A crossed roller bearing in an exoskeleton's joint must be held down in its housing against a gear thrust of up to 670 N along its axis and a tilting moment from the gears of up to 52 N m, which presses hardest at about −26 or 206 degrees. Measured from that axis, the outer ring's end face runs from radius 22.5 to 27.5 mm and stands 0.15 mm above the housing's floor; the floor has M3 threads at radius 30.25 and angles of −47, 10, 66, 114, 170 and 227 degrees, and ends at a wall of radius 33.5. A pinion's trough, 27.8 mm wide, crosses at 270 degrees and must stay clear, an encoder board lies flat on top, and with four joints in each of 50 machines the shop needs 200 a year.

A full ring would run into the pinion's trough, so the retainer is an open arc of 288 degrees. Its ends, with their corners rounded, stay about 1.7 mm clear of the trough.

It is laser-cut from 2 mm stainless sheet, 301, full hard, and tumbled. A flat piece is enough, because the bearing stands 0.15 mm proud and the six screws pull the sheet down onto it.

The inner radius of 25.5 mm covers 2 mm of the outer ring and stays off the turning inner one. The outer radius of 33.2 mm leaves 0.3 mm to the wall. The thrust spreads over 133 mm of ring, or 5 N/mm. The moment adds up to 52,000 / (π x 26.5²) = 24 N/mm. The peaks fall between the screws at −47 and 10 or at 170 and 227 degrees, clear of the opening. There the sheet is a beam 29 mm long and 7.7 mm wide, under 26.4 mm of ring: 29 x 26.4 = 766 N. Resting on the two screws it bends with 766 x 29 / 8 / (7.7 x 2² / 6) = 541 MPa; held rigidly by them, with 766 x 29 / 12 / (4.3 x 2² / 6) = 646 MPa beside their holes. The yield of 304 is about 205, too little by a factor of about three, so the sheet is stainless 301, full hard, with a yield of at least 965 MPa, or 1.5 times the highest stress. Cold rolling makes that steel magnetic, unlike 304, and the encoder on top reads a ring magnet, so the encoder must be calibrated over the joint's whole swing with the retainer in place. A cuff's push beside the link adds to the moment, so the retainer is to be tested with the knee's brake slipping.

The part in build123d (millimetres):

```python
"""Bearing retainer, of full-hard stainless 301; 304 would yield between the screws."""

import math
from build123d import *

LINK_W = 72
LINK_R = LINK_W / 2
LINK_WALL = 2.5
ROOM = LINK_R - LINK_WALL
LIP_D = 51
RETAINER_T, RETAINER_R, PINION_GAP = 2, 30.25, 26
RETAINER_ANGLES = [-47, 10, 66, 114, 170, 227]
METRIC = {2: (0.4, 2.4, 4.4), 3: (0.5, 3.4, 6.72), 4: (0.7, 4.5, 8.96), 5: (0.8, 5.5, 11.2), 6: (1, 6.6, 13.44)}
CUT = dict(mode=Mode.SUBTRACT)


def polar(r, degrees):
    return r * math.cos(math.radians(degrees)), r * math.sin(math.radians(degrees))


def level(z, frame=Pos()):
    """The plane at z that faces up the frame's z."""
    return Plane(frame * Pos(0, 0, z))


def discs(points, diameter):
    with BuildSketch() as sketch:
        with Locations(*points):
            Circle(diameter / 2)
    return sketch.sketch


def sector(r0, r1, start, end, corner=0):
    with BuildSketch() as sketch:
        with BuildLine():
            for r in (r0, r1):
                ThreePointArc(*(polar(r, a) for a in (start, (start + end) / 2, end)))
            for a in (start, end):
                Line(polar(r0, a), polar(r1, a))
        make_face()
        if corner:
            fillet(sketch.vertices(), corner)
    return sketch.sketch


def prism(sketch, z0, z1, frame=Pos(), mode=Mode.ADD):
    """Extrudes a sketch from z0 to z1 of a frame."""
    return extrude(frame * Pos(0, 0, z0) * sketch, amount=z1 - z0, dir=Plane(frame).z_dir, mode=mode)


def drilled(face, points, diameter, depth):
    prism(discs(points, diameter), -depth, 0, face.location, **CUT)


RETAINER_SCREWS = [polar(RETAINER_R, a) for a in RETAINER_ANGLES]

with BuildPart() as retainer:
    prism(sector(LIP_D / 2, ROOM - 0.3, PINION_GAP + 10 - 90, 270 - PINION_GAP - 10, 1.5), 0, RETAINER_T)
    drilled(level(RETAINER_T), RETAINER_SCREWS, METRIC[3][1], RETAINER_T)

result = retainer.part
```
